- Covers the electronics of a washing drone and carries its aerials. Datum: aircraft centre in the arms' plane; x aft, z up.
- Seat: 3 mm foam, 4 mm wide, on a ledge at z = 39, round a 260 mm square with 14 mm cut corners. Squeeze it to 2 mm.
- Inside the seat an upstand, 251 mm square, rises to z = 54. It has M4 inserts facing sideways at x = -70 and 40, y = ±126, z = 48.
- Satellite receiver with compass: 66 mm across, at x = -76, above all else. Two M3 threads at y = ±11 and a lead underneath; seal with a 36/28 mm foam ring.
- Four stick antennas on 1/4-36 bulkheads, one facing out at each corner, z = 63, tops at z = 160.
- Electronics reach z = 115, with leads arching above.
- Rain and spray. Removed for service by one person.
- 60 a year; no mould budget.

With no money for a mould, the hood is sintered PA12, painted white to seal it. The walls are 2 mm, thickened to 4 mm at the rim and behind each antenna.

The screws enter from the sides, so they can't pull the canopy down; a hand has to press it until the holes line up. A full 4 mm rim would make that hard. Only a bead 1.2 mm wide touches the foam, which cuts the pressed area to under a third.

The holes follow the uneven spacing of -70 and 40, so the canopy can't go on backwards and turn the compass round.

The receiver stands on a hollow pedestal with its top at z = 166, above the antennas. A 2 mm deep groove there squeezes the 3 mm foam ring, which surrounds both screws and the lead. The roof is crowned by about 6 mm and rises toward the tail. A shallow crease runs along each side.

The part in CadQuery (millimetres):

```python
"""Canopy."""

import math
import cadquery as cq

CLEAR = {3: 3.4, 4: 4.5, 5: 5.5}
PRINT_BOND = 0.3  # play of the receiver's foam ring in its groove, on each side
HULL_L = 270
WALL = 2
FOOT_T = 4
CANOPY_L, CANOPY_W, CANOPY_CORNER, CANOPY_R, ROOF_R = 260, 260, 14, 8, 6
PLINTH_Z = 39
GASKET_GAP = 2
RIM_T = 4
RIM_H = 14
CANOPY_Z = PLINTH_Z + GASKET_GAP
ROOF = ((-140, 133), (0, 138), (140, 158))  # x and height of the eaves
ROOF_CROWN = 7
BEAD_W, BEAD_H = 1.2, 1.6  # only a narrow bead presses the gasket, so that 70 N seat the canopy
CANOPY_SCREW_XS, CANOPY_SCREW_Z = (-70, 40), 48  # uneven, so that the canopy and its compass go on one way only
CREASE, CREASE_W, CREASE_DEPTH = ((-110, 80), (100, 48)), 2, 0.6  # x and height of the line along each side
ANTENNA_Z = 63
SMA_D = 6.35
GNSS_X = -76
GNSS_Z = 166
PEDESTAL_D = 40
GNSS_SCREW_Y = 11
GNSS_GASKET_D, GNSS_GASKET_BORE = 36, 28
CORNERS = ((1, 1), (-1, 1), (-1, -1), (1, -1))


def both(half):
    return -half, half


def quartered(quarter, radius):
    """An outline that is symmetric about both axes, from its corners in the first quadrant."""
    half = [*quarter, *[(-x, y) for x, y in reversed(quarter)]]
    points = [*half, *[(-x, -y) for x, y in half]]
    return cq.Sketch().polygon([*points, points[0]]).vertices().fillet(radius).reset()


def canopy_plan(inset):
    a, b, corner = CANOPY_L / 2 - inset, CANOPY_W / 2 - inset, CANOPY_CORNER - inset * (2 - math.sqrt(2))
    return quartered(((a, b - corner), (a - corner, b)), CANOPY_R - inset)


def canopy_prism(inset, z0, z1):
    return cq.Workplane("XY").placeSketch(canopy_plan(inset)).extrude(z1 - z0).translate((0, 0, z0))


def hood(inset):
    """The canopy's body: upright walls under a crowned roof that sweeps up toward the tail."""
    reach = CANOPY_W / 2 + 10
    sections = [
        cq.Workplane("YZ", origin=(x, 0, 0))
        .moveTo(-reach, eaves - inset)
        .threePointArc((0, eaves + ROOF_CROWN - inset), (reach, eaves - inset))
        .lineTo(reach, 0)
        .lineTo(-reach, 0)
        .close()
        .val()
        for x, eaves in ROOF
    ]
    return (
        cq.Workplane(obj=cq.Solid.makeLoft(sections))
        .intersect(canopy_prism(inset, CANOPY_Z - inset, HULL_L))
        .faces(">Z")
        .edges()
        .fillet(ROOF_R - inset)
    )


ANTENNAS = [
    (cq.Vector(i * (CANOPY_L - CANOPY_CORNER) / 2, j * (CANOPY_W - CANOPY_CORNER) / 2, ANTENNA_Z), cq.Vector(i, j, 0).normalized())
    for i, j in CORNERS
]

room = (
    hood(WALL)
    .cut(canopy_prism(0, 0, CANOPY_Z + RIM_H))
    .union(canopy_prism(RIM_T, 0, CANOPY_Z + RIM_H))
)

pedestal = cq.Solid.makeCone(PEDESTAL_D / 2 + 5, PEDESTAL_D / 2, 40, cq.Vector(GNSS_X, 0, GNSS_Z - 40))
part = hood(0).union(cq.Workplane(obj=pedestal)).cut(room)

gnss = cq.Workplane("XY", origin=(GNSS_X, 0, GNSS_Z))
part = part.cut(gnss.workplane(offset=-FOOT_T).circle(PEDESTAL_D / 2 - WALL).extrude(-40))
part = part.cut(gnss.circle(8 / 2).extrude(-FOOT_T))
for y in both(GNSS_SCREW_Y):
    part = part.cut(gnss.moveTo(0, y).circle(CLEAR[3] / 2).extrude(-FOOT_T))

# the rim is cut back on both sides of the bead
relief = (
    cq.Workplane("XY", origin=(0, 0, CANOPY_Z))
    .rect(2 * CANOPY_L, 2 * CANOPY_W)
    .extrude(BEAD_H)
    .cut(canopy_prism((RIM_T - BEAD_W) / 2, CANOPY_Z, CANOPY_Z + BEAD_H))
    .union(canopy_prism((RIM_T + BEAD_W) / 2, CANOPY_Z, CANOPY_Z + BEAD_H))
)
part = part.cut(relief)

(x0, z0), (x1, z1) = CREASE
for y in both(CANOPY_W / 2):
    crease = (
        cq.Workplane("XZ", origin=(0, y, 0))
        .center((x0 + x1) / 2, (z0 + z1) / 2)
        .slot2D(math.hypot(x1 - x0, z1 - z0) + CREASE_W, CREASE_W, math.degrees(math.atan2(z1 - z0, x1 - x0)))
        .extrude(CREASE_DEPTH, both=True)
    )
    part = part.cut(crease)

part = part.cut(
    cq.Workplane("XZ")
    .pushPoints([(x, CANOPY_SCREW_Z) for x in CANOPY_SCREW_XS])
    .circle(CLEAR[4] / 2)
    .extrude(CANOPY_W / 2, both=True)
)

for at, out in ANTENNAS:
    seat = cq.Plane(origin=at.toTuple(), xDir=(0, 0, 1), normal=out.toTuple())
    part = part.union(cq.Workplane(seat).workplane(offset=-RIM_T).circle(14 / 2).extrude(RIM_T - 1))
    part = part.cut(cq.Workplane(seat).circle((SMA_D + 0.45) / 2).extrude(3 * RIM_T / 2, both=True))

part = part.cut(
    cq.Workplane("XY", origin=(GNSS_X, 0, GNSS_Z))
    .circle(GNSS_GASKET_D / 2 + PRINT_BOND)
    .circle(GNSS_GASKET_BORE / 2 - PRINT_BOND)
    .extrude(-GASKET_GAP)
)

result = part
```
